Under the wide head of a toy's winding key there is a gap of 5 mm down to a flat washer, 23 mm across, and a collar must fill it, turn with the key and steady the head. Within the gap the key is a flat neck, 24 mm wide and 5 mm thick, with a loose strip, 9 mm wide and 3 mm thick, on each face. Above it the head is 31 mm wide and 5 mm thick, and a crosspiece 16 mm wide runs at right angles to it, reaching at least 11 mm from the axis each way. Both should rest on the collar. Fixed tabs and rubber bands stand 21 mm from the axis, so nothing that turns may reach that far. A child's hand puts in up to 320 N mm and some sideways push. Yearly need: 20,000.

Sheet MDF of 5 mm fills the gap by itself, so the collar is one flat laser-cut piece. The opening follows what passes through it: 24.2 x 5.2 mm for the neck, widened in the middle to 9.2 x 11.6 mm for the two strips. That shape makes the collar turn with the key and keeps the strips in place.

Outside, it is 31 x 20 mm. The length equals the head's width, so the head bears on 3.4 mm of board at each end of the opening. The 20 mm width leaves 4.2 mm beside the strips, where the crosspiece rests. Support in both directions resists rocking. Along the head it ends at the washer's edge, 11.5 mm from the axis, as the collar's ends overhang the washer by 4 mm; across the head it reaches the collar's own edge, 10 mm out. A full disc of 31 mm would also fit, but the rounded oblong uses less board. With corners of 6 mm radius it sweeps a circle of 16.3 mm radius, which clears the tabs and bands by more than 4 mm.

The model, in CadQuery:

```python
"""Collar."""

import cadquery as cq

THIN = 3
THICK = 5
FIT = 0.2  # a slot over each sheet in it, and what a sheet may be over or under its thickness
SLOT = THIN + FIT
CROSS = 14
KEY_NECK = 24
COLLAR_L, COLLAR_W, COLLAR_R = 31, 20, 6
CHEEK_W = 9


def key_hole(width=CROSS):
    """Takes the winder key with a cheek on each face."""
    neck = cq.Workplane("XY").rect(width + FIT, THICK + FIT).extrude(THICK)
    cheeks = cq.Workplane("XY").rect(CHEEK_W + FIT, THICK + FIT + 2 * SLOT).extrude(THICK)
    return neck.union(cheeks)


collar = (
    cq.Workplane("XY")
    .rect(COLLAR_L, COLLAR_W)
    .extrude(THICK)
    .edges("|Z")
    .fillet(COLLAR_R)
    .cut(key_hole(KEY_NECK))
)

result = collar
```
